A powered hip pushes the leg through a soft band round the thigh. We need a stiff piece that spreads the push from the link's pivot into that band.

The band is fabric, 4 mm thick and 165 mm long. Outside it measures 160 mm across at the top and 127 mm at the bottom, in eight soft folds. The pivot belongs on the wearer's outer side, 35 mm below the band's top edge, square to the band's sloping surface. It is a shoulder screw with 11 mm of M6 thread. The link's eye is centred 8 mm out from your pivot face. From 14 mm off the pivot's axis the link is 24 mm thick, and it must not rub.

Push: up to 250 N fore and aft at the eye. It lies against a leg all shift. Twenty a year.

The shape has to follow a tapered, folded band and carry a tilted boss, which would be slow to mill; twenty a year don't pay for a mould. Printed in PA12 powder it comes in one piece, light and tough.

The shell is 3 mm thick and covers a quarter of the way round, from 6 to 72 mm below the band's top edge. Its inside matches the band's outside, so the two can be glued over the whole area.

The boss stands 13 mm out from the band. The link's 24 mm body reaches 4 mm behind the pivot face, which leaves 6 mm to the shell. At the eye, 250 N acts 21 mm off the band and tilts the shell with about 5 Nm. The boss is therefore a cone, which widens from 20 mm at its face toward the shell. With a 24 mm face on the same foot it would be 28 mm wide 4 mm behind the face, just where the link's full thickness begins, so the two would touch and rub. From 20 mm it is 25 mm wide there, which leaves 1.5 mm. Nylon holds an M6 thread poorly, so the boss takes a melted-in brass insert. The usual M6 insert needs an 8 mm hole, as 7 mm would be too tight; that leaves 6 mm of nylon round it at the face.

CAD program (CadQuery, mm):

```python
"""Thigh shell. z runs down from the band's top edge, and -y points to the wearer's outer side."""

from math import atan2, cos, degrees, radians, sin
import cadquery as cq

BAND = dict(length=165, wide=21.3, narrow=5, radius=54.7, thick=4)
BAND_PIVOT = 35
SHELL_BOSS = 13


def polar(radius, angle):
    return radius * cos(radians(angle)), radius * sin(radians(angle))


def taper(size):
    return degrees(atan2(size["wide"] - size["narrow"], size["length"]))


def core_at(size, z):
    return size["wide"] + (size["narrow"] - size["wide"]) * z / size["length"]


def sleeve_skin(size, z, offset):
    core = core_at(size, z)
    radius = size["radius"] + offset

    def on_corner(k, angle):
        x, y = polar(core / cos(radians(22.5)), 22.5 + 45 * k)
        dx, dy = polar(radius, angle)
        return x + dx, y + dy

    skin = cq.Workplane("XY", origin=(0, 0, z)).moveTo(*on_corner(0, 0))
    for k in range(8):
        skin = skin.threePointArc(
            on_corner(k, 45 * k + 22.5), on_corner(k, 45 * k + 45)
        ).lineTo(*on_corner(k + 1, 45 * k + 45))
    return skin.close().val()


def sleeve_loft(size, offset, start, end):
    """A tapered solid of eight soft folds along z."""
    skins = [sleeve_skin(size, z, offset) for z in (start, end)]
    return cq.Workplane(obj=cq.Solid.makeLoft(skins, True))


def sector(middle, half):
    corners = [(0, 0), polar(300, middle - half), polar(300, middle + half)]
    return cq.Workplane("XY", origin=(0, 0, -50)).polyline(corners).close().extrude(300)


def band_pivot():
    """On the band's outer fold, looking out."""
    y = -core_at(BAND, BAND_PIVOT) - BAND["radius"] - BAND["thick"]
    tilt = radians(taper(BAND))
    return cq.Plane(origin=(0, y, BAND_PIVOT), xDir=(1, 0, 0), normal=(0, -cos(tilt), sin(tilt)))


pivot = band_pivot()

# slim at its face, to clear the link's full thickness
boss = cq.Workplane(
    obj=cq.Solid.makeCone(20, 10, SHELL_BOSS + 3, pivot.toWorldCoords((0, 0, -3)), pivot.zDir)
)

# for a melted-in M6 insert
insert_hole = (
    cq.Workplane(pivot)
    .workplane(offset=SHELL_BOSS)
    .circle(8 / 2)
    .extrude(-(SHELL_BOSS + 2))
)

result = (
    boss
    .union(sleeve_loft(BAND, BAND["thick"] + 3, 6, 72))
    .cut(sleeve_loft(BAND, BAND["thick"], 6 - 1, 72 + 1))
    .intersect(sector(-90, 45))
    .cut(insert_hole)
)
```
